- Job: the outer lid of a double-walled steel cabinet for flammable liquids, which also forms the head of its door opening.
- Datum: cabinet centre x = 0, front face y = 0, depths measured down from the top face.
- Outer sides: inner faces at x = ±544. Their front returns cover everything beyond x = ±503.
- Outer back: front face at y = 458.8.
- Opening: upper edge 30 mm down. The doors are 41 mm thick, flush with the front, and need a stop at y = 42. The jambs' own stops fill x = 490 to 503 on each side.
- Inner roof: its front wall stands at y = 43, from 30 to 41 mm down, and is welded to this part.
- Latch bullet: 20 mm in diameter, axis at x = 82, y = 18. It rises 9 mm into the head and needs 2 mm free in front. Its tip is bevelled at the rear, so within the head it reaches back only to y = 25.6. It may pull forward with 150 N; a strike plate backs the sheet.
- 3,000 a year.

The lid, the front rail and the door stop could be three pieces, but each joint would be a seam to weld and grind on the most visible edge. I fold them from one 1 mm DC01 sheet, laser-cut first and powder coated after welding.

From the lid the sheet turns down 30 mm, back 42 mm under the head, and down again 13 mm as the stop. That last leg covers the whole 11 mm of the inner roof's wall, which gives the weld its lap. The rail is 1,006 mm long, to fit between the sides' returns, and the stop is cut back to x = ±490 to clear the jambs' stops.

Flanges 20 mm deep at the sides and rear take the welds to the outer walls. The bullet's slot is 28 x 22 mm with its front edge at y = 6, so the bullet has its 2 mm of play.

The part in CadQuery (millimetres):

```python
"""Top."""

import cadquery as cq

WIDTH = 1090
DEPTH = 460
JAMB = 42
HEAD = 30
SHEET = 1
HEAVY = 1.2
AIR = 39  # between the skins, so that 38 is left at their laps
STOP = 13
LAP = 20
BEND = 2 * SHEET
DOOR_T = AIR + 2 * SHEET
Y_STOP = DOOR_T + 1  # the stops stand back, so that a door can't bind at its hinge
X_OUT = WIDTH / 2
X_OPEN = WIDTH / 2 - JAMB
HANDLE_X = 114
BULLET_D = 20
BULLET_Z = 18
STRIKE_SLOT = (28, 22, 5)
STRIKE_PLAY = 2
STRIKE_Z = BULLET_Z - BULLET_D / 2 - STRIKE_PLAY + STRIKE_SLOT[1] / 2
LINK_X = -2
LINK_ARM = 30
ROD_X = LINK_X - LINK_ARM


def folded(plane, corners, start, end, t=SHEET):
    """Sheet folded square along the corners, its thickness to their left, with an inside radius of one thickness."""
    face = [cq.Vector(*corner) for corner in corners]
    left = [cq.Vector(a.y - b.y, b.x - a.x).normalized() * t for a, b in zip(face, face[1:])]
    back = [p + a + b for p, a, b in zip(face, [cq.Vector(), *left], [*left, cq.Vector()])]
    outline = [p.toTuple() for p in (*back, *face[::-1], back[0])]
    section = cq.Sketch().polygon(outline)
    for p, q, a, b in zip(face[1:], back[1:], left, left[1:]):
        outer, inner = (p, q) if a.cross(b).z > 0 else (q, p)
        section.vertices(cq.selectors.NearestToPointSelector(inner.toTuple())).fillet(t).reset()
        section.vertices(cq.selectors.NearestToPointSelector(outer.toTuple())).fillet(2 * t).reset()
    return cq.Workplane(plane).workplane(offset=start).placeSketch(section).extrude(end - start)


def end_sheet(rail):
    """Bottom or top sheet, folded on into the rail of the opening and its door stop."""
    x, y = X_OUT - SHEET, DEPTH - HEAVY
    base = (
        folded("XZ", [(-x, LAP), (-x, 0), (x, 0), (x, LAP)], BEND - y, -BEND)
        .union(folded("YZ", [(DEPTH / 2, 0), (y, 0), (y, LAP)], BEND - x, x - BEND))
        .union(
            folded(
                "YZ",
                [(Y_STOP, rail + STOP), (Y_STOP, rail), (0, rail), (0, 0), (DEPTH / 2, 0)],
                -X_OPEN,
                X_OPEN,
            )
        )
    )
    notch = cq.Workplane("XY").box(STOP, DEPTH - Y_STOP + SHEET, rail + STOP - LAP, centered=False)
    for x_notch in (-X_OPEN, X_OPEN - STOP):
        base = base.cut(notch.translate((x_notch, Y_STOP - SHEET, LAP)))

    length, width, radius = STRIKE_SLOT
    slot = cq.Sketch().rect(length, width).vertices().fillet(radius)
    return base.cut(
        cq.Workplane("XY", origin=(HANDLE_X + ROD_X, STRIKE_Z, rail)).placeSketch(slot).extrude(-SHEET)
    )


result = end_sheet(HEAD).mirror("XY")
```
